- A robot's front casters hang on a beam that rocks about a fore-and-aft pin. One bush for the pin sits in the front wall; this part holds the other, farther ahead.
- Datum: where the pin's axis meets the wall's front face.
- Wall: four M6 threads, at ±128 mm, 8 mm below and 63 mm above the axis.
- Bush: its body is 30.1 mm across and 8 mm long, pressed in from the front. Its flange is 38 mm across and 4 mm thick.
- The rocking plate's rear face lies 144 mm ahead of the wall, and the flange must just clear it.
- Load on this bush: up to 785 N, upward.
- Outdoors; 300 a year.

Holding a bush 140 mm ahead of a wall, against an upward load, calls for depth in the upright direction. A folded hat section gives it: two feet on the wall, two flanks that close in towards the front, and a narrow face with the bush. It is laser-cut from 5 mm aluminium with four folds, and needs no welding.

The bracket is 105 mm high. Its flanks carry 785 × 0.14 = 110 N m with ease. The upper and lower screws are 71 mm apart, and each of the loaded pair pulls with about 770 N. That bends the foot over the 21 mm to the fold, on some 38 mm of its height, with 770 × 21 / (38 × 5² / 6) = 102 MPa. This is the weak spot, and it sets the thickness of the sheet. The yield of 5052-H32 is typically about 190 MPa, but only some 160 MPa is guaranteed. A 4 mm sheet folds more tightly, which puts the fold 22 mm from the screw and spreads the pull over 39 mm: 770 × 22 / (39 × 4² / 6) = 163 MPa. Its feet would have no margin, and might stay bent after a full load.

The front face stands 139.5 mm from the wall. With the 4 mm flange that leaves 0.5 mm to the rocking plate. The seat is reamed to 30 mm.

The model, in build123d:

```python
"""Nose bracket, drawn where it sits in the robot: x runs across, ahead is -y and up is +z. The pin's axis meets the wall's front face at (0, -556, 220)."""

from math import atan2, cos, radians, sin, sqrt, tan
from build123d import *

SHELL_WALL = 3.5  # what 6 mm sheet thins to
SKIRT_Z, SKIRT_DRAFT, NOSE_Y, TAIL_Y = 105, 5, -826, 331
SKIRT_ARCS = [(1800, 10), (400, 82), (1200, 90)]  # radius, and heading at its end, from the middle of the nose
TAIL_R = 280
DECK_R, DECK_TOP = 4700, (0, 250, 451)
MOUNT_D = 25
FRONT_MOUNT = (395, -539)
REAR_MOUNT = (300, 279, 225)
TAIL_SCREW_Z = 274
TAIL_SCREW_PITCH = 32
LID_WALL = 3.7
LEDGE_Z, LEDGE_TILT = 410, 7  # the plane of the lid's rim
FOOT_HIGH = 3
HINGE_X = 240
HINGE_ON_LID = -25
HINGE_DEPTHS = (20, 40)
HINGE_PITCH = 40
GLUE_LINE = 0.15
ARM_T = 6
FRAME_X, PLATE_T, WALL_T, SHEET_T, THIN_T = 470, 5, 4, 3, 2
M6_HOLE = 6.6
WIDE_WASHER = (6.4, 18, 1.6)  # DIN 9021, wherever a screw bears on plastic or rubber
WALL_Y = -556
WALL_Z = 160
WALL_EAR = (216, 301)
SEAL_T = 1  # seals under the glands and screws that pass into the drive box and the boxed units; plugs, knobs and breather come with O-rings
TRAY_Z = 160
TRAY_EAR = (116, 250)
BAR_Y = (-250, -190)
BAR_Z = 355
COMB_SCREWS = (-400, -135, 135, 400)
FRONT_COMB_Y = -578
FRONT_COMB_SCREWS = (-315, -135, 135, 315)
BASKET = [(-212, 181), (-236, 190), (-236, 94), (-62, 68), (-65, 52)]  # with the door it holds 27 litres below its lip; 350 balls take 26
PLOUGH_T = 5
BLADE_SLEEVE = (6.4, 10, 9)
GUARD_Y = -345
GUARD_ANGLE = 46
GUARD_Z = (18, 100)
GUARD_HIGH = 40
GUARD_HOLES = (-19, -72)
GUARD_BOLTS = (26, 54)
DEFLECTOR_TIP = (478, -672)
DEFLECTOR_ANGLE = 45
BLADE_BOLTS = [(28, 116), (86, 116)]
AXLE_Z = 225
DOOR = [(-56, 65), (15, 60), (82, 134)]  # a trough: it is the rear half of the basket
BUSH_FLANGE = 4
CLEVIS_PITCH = 24
JACK_Y = 270
BEAM_Z = 170
BEAM_TUBE = (50, 40, 3)
ROCK_Z, ROCK = 220, 3  # a swivelled outer caster clears the skirt with the buffer squeezed
NOSE_BRACKET, NOSE_Z, NOSE_T = [(146, WALL_Y), (100, WALL_Y), (36, -690.5)], (195, 300), 5  # in 4 mm its feet could stay bent after a full load
BEAM_BUSH_SEAT = 30
BUFFER_AT = (431, -626)
BUFFER_HIGH = 15
BUFFER_T = 6
BATTERY_SIZE = (330, 112, 88)
BATTERY_Y = 178
COIL_AT = (-268, 240)
SIDES = (-1, 1)
UP, DOWN, AHEAD, ASTERN, ACROSS = (0, 0, 1), (0, 0, -1), (0, -1, 0), (0, 1, 0), (1, 0, 0)


def tangent(angle):
    return tan(radians(angle))


def polar(radius, angle):
    return Vector(radius * cos(radians(angle)), radius * sin(radians(angle)))


def along(point, axis, x_dir=None):
    """The place at that point whose z runs along the axis."""
    return Plane(point, x_dir=x_dir, z_dir=axis).location


def both_sides(half):
    """The corners of a symmetric outline, from those of its +x half."""
    return [*half, *[(-c[0], *c[1:]) for c in reversed(half) if c[0]]]


def outline(corners, grow=0):
    """A face from corners (x, y, radius), listed anticlockwise, and grown all round."""
    runs = []
    for before, here, after in zip(corners[-1:] + corners[:-1], corners, corners[1:] + corners[:1]):
        at = Vector(here[:2])
        a, b = (at - Vector(before[:2])).normalized(), (Vector(after[:2]) - at).normalized()
        turn = atan2(a.cross(b).Z, a.dot(b))
        way, out = (1 if turn > 0 else -1), Vector(a.Y + b.Y, -a.X - b.X).normalized()
        at += out * grow / cos(turn / 2)
        r = max(here[2] + way * grow, 0) if len(here) > 2 and here[2] else 0
        reach = r * abs(tan(turn / 2))
        runs.append((at - a * reach, at - out * way * r * (1 / cos(turn / 2) - 1), at + b * reach))
    edges = []
    for run, following in zip(runs, runs[1:] + runs[:1]):
        if (run[2] - run[0]).length > 1e-6:
            edges.append(Edge.make_three_point_arc(*run))
        if (following[0] - run[2]).length > 1e-6:
            edges.append(Edge.make_line(run[2], following[0]))
    return Face(Wire(edges))


def bend_radius(t):
    return t if t < 3 else t + 1 if t < 6 else 2 * t


def strip(points, t):
    """The section of a folded sheet: the points run along one face, and the metal lies to their left."""
    points, r = [Vector(p) for p in points], bend_radius(t)
    ways, near, far = [(b - a).normalized() for a, b in zip(points, points[1:])], [], []
    for at, a, b in zip(points, ways[:1] + ways, ways + ways[-1:]):
        turn, other = a.cross(b).Z, at + Vector(-a.Y - b.Y, a.X + b.X) * t / (1 + a.dot(b))
        radii = (0, 0) if abs(turn) < 1e-9 else (r + t, r) if turn > 0 else (r, r + t)
        near.append((at.X, at.Y, radii[0]))
        far.append((other.X, other.Y, radii[1]))
    return outline(near + far[::-1])


def stretch(a, b):
    """The place in the middle of the stretch a-b of a section: x across the robot, y from a to b, z into the metal."""
    a, b = Vector(0, *a), Vector(0, *b)
    return along((a + b) / 2, Vector(1, 0, 0).cross(b - a), (1, 0, 0))


def free_corners(part, t):
    """The outside corners of a folded blank."""
    flats = [f for f in part.faces().filter_by(GeomType.PLANE) if any(abs(e.length - t) < 1e-4 for e in f.edges())]
    owners = {}
    for face in flats:
        for edge in face.edges().filter_by(lambda e: abs(e.length - t) < 1e-4):
            owners.setdefault(edge, []).append(face)
    small = {e: sorted(f, key=lambda face: len(face.edges())) for e, f in owners.items() if len(f) == 2}
    return [e for e, (a, b) in small.items() if len(a.edges()) == 4 and a.area > 12 * t and (a.center() - e.center()).dot(b.normal_at()) < -1]


def holes(places, diameter, depth):
    """Drills into the part being built, at each place against its z."""
    with Locations(*[place * Pos(0, 0, 0.5 - depth / 2) for place in places]):
        Cylinder(diameter / 2, depth + 1, mode=Mode.SUBTRACT)


def on_deck(x, y, below=0):
    """The point of the deck over (x, y), or of a face that lies so far below it."""
    return Vector(x, y, DECK_CENTRE.Z + sqrt((DECK_R - below) ** 2 - x ** 2 - (y - DECK_CENTRE.Y) ** 2))


def skirt_normal(heading):
    return polar(1, heading - 90)


def skirt_arcs():
    """Centre, radius and the two headings of each arc of the skirt's +x half."""
    at, heading, arcs = Vector(0, NOSE_Y), 0, []
    for radius, end in SKIRT_ARCS:
        centre = at - skirt_normal(heading) * radius
        arcs.append((centre, radius, heading, end))
        at, heading = centre + skirt_normal(end) * radius, end
    return arcs + [(Vector(at.X - TAIL_R, TAIL_Y - TAIL_R), TAIL_R, 90, 180)]


def on_skirt(heading, z, **moved):
    """The place on the skirt's outside where it faces that heading; x or y moves it along a flat."""
    centre, radius = next(arc[:2] for arc in skirt_arcs() if abs(heading) <= arc[3])
    out = skirt_normal(heading)
    at = Vector(centre.X * (-1 if heading < 0 else 1), centre.Y) + out * (radius - (z - SKIRT_Z) * tangent(SKIRT_DRAFT))
    return along((moved.get("x", at.X), moved.get("y", at.Y), z), out + (0, 0, tangent(SKIRT_DRAFT)), Vector(UP).cross(out))


def under_deck(side, x, y, wall):
    """The place of a hinge bracket that is bonded under the deck or the lid."""
    at = on_deck(side * x, y, wall + GLUE_LINE)
    return along(at, (0, y - DECK_CENTRE.Y, at.Z - DECK_CENTRE.Z), (side, 0, 0))


def on_plate(side, y, z):
    """The place on a side plate's outer face."""
    return along((side * (FRAME_X + PLATE_T), y, z), (side, 0, 0))


def on_wall(x, z, proud=0):
    return along((x, WALL_Y - proud, z), AHEAD, (1, 0, 0))


def part_of(a, b, start, end):
    """The piece of the stretch a-b that lies between those distances from a."""
    way = (Vector(b) - Vector(a)).normalized()
    return [tuple(Vector(a) + way * distance)[:2] for distance in (start, end)]


DECK_CENTRE = Vector(DECK_TOP) - (0, 0, DECK_R)
LEDGE = Location((0, 0, LEDGE_Z), (LEDGE_TILT, 0, 0))
TAIL_SCREWS = [on_skirt(180, TAIL_SCREW_Z, x=s * REAR_MOUNT[0] + k * TAIL_SCREW_PITCH / 2) for s in SIDES for k in SIDES]
LID_BRACKETS = [under_deck(s, HINGE_X - BUSH_FLANGE, HINGE_ON_LID, LID_WALL) for s in SIDES]
STRUT_FEET = [LEDGE * along((s * (HINGE_X - BUSH_FLANGE), FRONT_MOUNT[1], -FOOT_HIGH), UP, (s, 0, 0)) for s in SIDES]
STRUT_HOLES = [Pos(20, s * 15, SHEET_T) for s in SIDES]
BRACKET_HOLES = [along((0, s * HINGE_PITCH / 2, -HINGE_DEPTHS[1]), (-1, 0, 0)) for s in SIDES]
CLEVISES = [stretch(*DOOR[1:]), Pos(0, JACK_Y, TRAY_Z)]
BEAM_TOP = BEAM_Z + BEAM_TUBE[1] / 2
DEFLECTORS = [Location((s * DEFLECTOR_TIP[0], DEFLECTOR_TIP[1], 0), (0, 0, s * DEFLECTOR_ANGLE)) for s in SIDES]
BUFFER_Z = ROCK_Z + (BUFFER_AT[0] + MOUNT_D / 2) * tangent(ROCK) - (ROCK_Z - BEAM_TOP) / cos(radians(ROCK)) + BUFFER_HIGH
BUFFER_BRACKETS = [Pos(s * BUFFER_AT[0], WALL_Y, BUFFER_Z) for s in SIDES]
BUFFER_HOLES = [along((s * 14, -BUFFER_T, 46), AHEAD) for s in SIDES]
GUARDS = [along((s * (FRAME_X + PLATE_T), GUARD_Y, GUARD_Z[1] - GUARD_HIGH / 2), (0, 0, s), (s, 0, 0)) for s in SIDES]
GUARD_FACE = Rot(0, 0, GUARD_ANGLE) * along((0, -PLOUGH_T, 0), AHEAD, ACROSS)  # the face of the carrier that the blade lies on
BLADE_SEATS = {"guard blade": [at * GUARD_FACE * Pos(x, 0) for at in GUARDS for x in GUARD_BOLTS],
               "deflector blade": [at * along((0, y, z), (-s, 0, 0)) for s, at in zip(SIDES, DEFLECTORS) for y, z in BLADE_BOLTS]}
TRAY_TOP = TRAY_Z + SHEET_T
STRAP_FOOT = BATTERY_SIZE[0] / 2 + 24
BASKET_EARS = [part_of(*BASKET[1:3], 17, 46), part_of(*BASKET[2:4], 60, 160)]


def plate_bolts(points, t, washer=0):
    return [(on_plate(s, y, z) * Pos(0, 0, washer), washer + PLATE_T + t) for s in SIDES for y, z in points]


BOLTS = {"box": plate_bolts([(s * 48, AXLE_Z + k * 37) for s in SIDES for k in SIDES], SHEET_T, SEAL_T),
         "wall": plate_bolts([(WALL_Y + 23, z) for z in (WALL_EAR[0] + 16, WALL_EAR[1] - 16)], WALL_T),
         "tray": plate_bolts([(y, TRAY_Z + 21) for y in (TRAY_EAR[0] + 18, TRAY_EAR[1] - 18)], SHEET_T),
         "basket": plate_bolts([tuple((stretch(a, b) * Pos(0, k * 18, 21)).position)[1:] for (a, b), row in zip(BASKET_EARS, ((0,), (-1.8, 1.8))) for k in row], SHEET_T),
         "bar": plate_bolts([(sum(BAR_Y) / 2 + s * 11, BAR_Z - 21) for s in SIDES], SHEET_T),
         "guard": [(on_plate(s, GUARD_Y + y, GUARD_Z[1] - GUARD_HIGH / 2) * Pos(0, 0, PLOUGH_T), PLATE_T + PLOUGH_T) for s in SIDES for y in GUARD_HOLES],
         "comb": [(along((x, BAR_Y[0] - THIN_T, BAR_Z - 21), AHEAD), THIN_T + SHEET_T) for x in COMB_SCREWS],
         "front comb": [(along((x, FRONT_COMB_Y, WALL_Z - SHEET_T), DOWN), SHEET_T + WALL_T) for x in FRONT_COMB_SCREWS],
         "nose": [(on_wall(s * (NOSE_BRACKET[0][0] - 18), z, NOSE_T), NOSE_T + WALL_T) for s in SIDES for z in (NOSE_Z[0] + 17, NOSE_Z[1] - 17)],
         "buffer": [(at * hole, WALL_T + BUFFER_T) for at in BUFFER_BRACKETS for hole in BUFFER_HOLES],
         "coil": [(on_wall(COIL_AT[0] + s * 82, COIL_AT[1], WALL_T), 2 * WALL_T) for s in SIDES],
         "strap": [(Pos(s * STRAP_FOOT, BATTERY_Y, TRAY_TOP + SHEET_T), 2 * SHEET_T) for s in SIDES],
         "lever": [(CLEVISES[0] * Pos(0, s * CLEVIS_PITCH / 2, SHEET_T), 2 * SHEET_T) for s in SIDES],
         "jack": [(CLEVISES[1] * Pos(0, s * CLEVIS_PITCH / 2, SHEET_T), 2 * SHEET_T) for s in SIDES],
         "strut": [(at * hole, 2 * SHEET_T) for at in STRUT_FEET for hole in STRUT_HOLES],
         "hinge": [(at * hole * Pos(0, 0, ARM_T), ARM_T + SHEET_T) for at in LID_BRACKETS for hole in BRACKET_HOLES],
         "tail": [(at * Pos(0, 0, WIDE_WASHER[2]), WIDE_WASHER[2] + SHELL_WALL + SHEET_T) for at in TAIL_SCREWS],
         **{name: [(at * Pos(0, 0, BLADE_SLEEVE[2] + WIDE_WASHER[2]), BLADE_SLEEVE[2] + WIDE_WASHER[2] + PLOUGH_T) for at in seats] for name, seats in BLADE_SEATS.items()}}


def bolt_holes(*sets):
    holes([at for name in sets for at, _ in BOLTS[name]], M6_HOLE, 12)


with BuildPart() as part:
    extrude(Pos(0, 0, NOSE_Z[0]) * strip(both_sides(NOSE_BRACKET), NOSE_T), NOSE_Z[1] - NOSE_Z[0], dir=UP)
    fillet(free_corners(part.part, NOSE_T), 6)
    bolt_holes("nose")
    holes([along((0, NOSE_BRACKET[-1][1], ROCK_Z), ASTERN)], BEAM_BUSH_SEAT, NOSE_T + 1)

result = part.part
```
